In a robot's turret a servo motor stands upright over a greased gearbox. The motor has no shaft seal of its own, so this part must keep the grease away from it. Heights are from the ledge that the part rests on.

- Turret: a Ø130 H7 bore above the ledge, with a lead-in at its top. Inside the ledge a Ø124 well goes down 55 mm to the nearest screw heads.
- Motor: its Ø130 pilot comes down the same bore and stops 6 mm above the ledge.
- A steel gear hub of Ø40 hangs from the motor through the middle and turns at up to 4,000 rpm.
- A standard rotary lip seal, 40 × 62 × 7, is to run on that hub.
- There must be no leak round the outside.
- It is fitted from above, before the motor. One per robot, 400 a year.

The part is a round disc with a seal seat, so it is turned, from 6061 aluminium. The rim, its groove and the seal's seat are cut in one set-up and so run true to each other.

Only 6 mm is free under the motor. The disc is 5.7 mm thick and the motor's pilot shuts it in with 0.3 mm to spare, so it needs no screws. The lip seal needs more depth than that, so a Ø72 hub reaches 6 mm down into the well. The Ø62 seat is 7.5 mm deep, with a 30° lead-in, and ends at a shoulder with a Ø48 bore.

Outside, the disc is Ø129.9. A groove of Ø127, 2.7 mm wide, takes an O-ring of 2 mm cord, squeezed to 1.5 in the bore. Below the groove a 20° cone, 1.5 mm long, lets the ring slide on without being cut.

CAD program (OpenSCAD, mm):

```openscad
// J1 seal carrier.

$fn = 192;

LEAD = 0.5;  // lead-in chamfer of seats and pilots
SEAL_LEAD = 1;
SEAL_ANGLE = 30;
SEAL_SLOPE = tan(SEAL_ANGLE);

// J1 motor
MOTOR_PILOT = 130;
MOTOR_PILOT_HEIGHT = 5;

GROOVE = [2.7, 1.5];  // width, depth
SHOULDER_SEAL = [40, 62, 7];  // inner diameter, outer diameter, width
J1_MOTOR_Z = 258;
CARRIER_Z = J1_MOTOR_Z - 11;  // the J1 seal's carrier lies in the motor's seat, under its pilot
SEALED_PLAY = 0.1;  // on the rings that carry lip seals
CARRIER_THICK = J1_MOTOR_Z - MOTOR_PILOT_HEIGHT - CARRIER_Z - 0.3;
CARRIER_HUB = [72, 6];  // diameter, height
// the O-ring rides up a cone and over the land into its groove, ISO 3601-2
CARRIER_D = MOTOR_PILOT - SEALED_PLAY;
CARRIER_LAND = 1.8;
CARRIER_LEAD = 1.5;
CARRIER_ANGLE = 20;
CARRIER_GROOVE = [MOTOR_PILOT - 2 * GROOVE[1], CARRIER_LAND, CARRIER_LAND + GROOVE[0]];  // root diameter, from, to
CARRIER_SEAT = SHOULDER_SEAL[2] + LEAD - CARRIER_HUB[1];
CARRIER_BORE = SHOULDER_SEAL[0] + 8;
BORE_CHAMFER = 1;

module carrier_section() {
    seal_r = SHOULDER_SEAL[1] / 2;
    hub_r = CARRIER_HUB[0] / 2;
    hub_z = -CARRIER_HUB[1];
    r = CARRIER_D / 2;
    bore_r = CARRIER_BORE / 2;

    polygon([
        // the lip seal's lead-in, at the lower end of its seat
        [seal_r, hub_z + SEAL_LEAD],
        [seal_r + SEAL_LEAD * SEAL_SLOPE, hub_z],
        // hub
        [hub_r - LEAD, hub_z],
        [hub_r, hub_z + LEAD],
        [hub_r, 0],
        // flange
        [r - CARRIER_LEAD * tan(CARRIER_ANGLE), 0],
        [r, CARRIER_LEAD],
        [r, CARRIER_THICK - LEAD],
        [r - LEAD, CARRIER_THICK],
        // bore and the seal's seat
        [bore_r + BORE_CHAMFER, CARRIER_THICK],
        [bore_r, CARRIER_THICK - BORE_CHAMFER],
        [bore_r, CARRIER_SEAT],
        [seal_r, CARRIER_SEAT]
    ]);
}

module groove_section() {
    root = CARRIER_GROOVE[0];
    low = CARRIER_GROOVE[1];
    high = CARRIER_GROOVE[2];
    translate([root / 2, low])
        square([(CARRIER_D + 1 - root) / 2, high - low]);
}

module carrier() {
    rotate_extrude()
        difference() {
            carrier_section();
            groove_section();
        }
}

carrier();
```
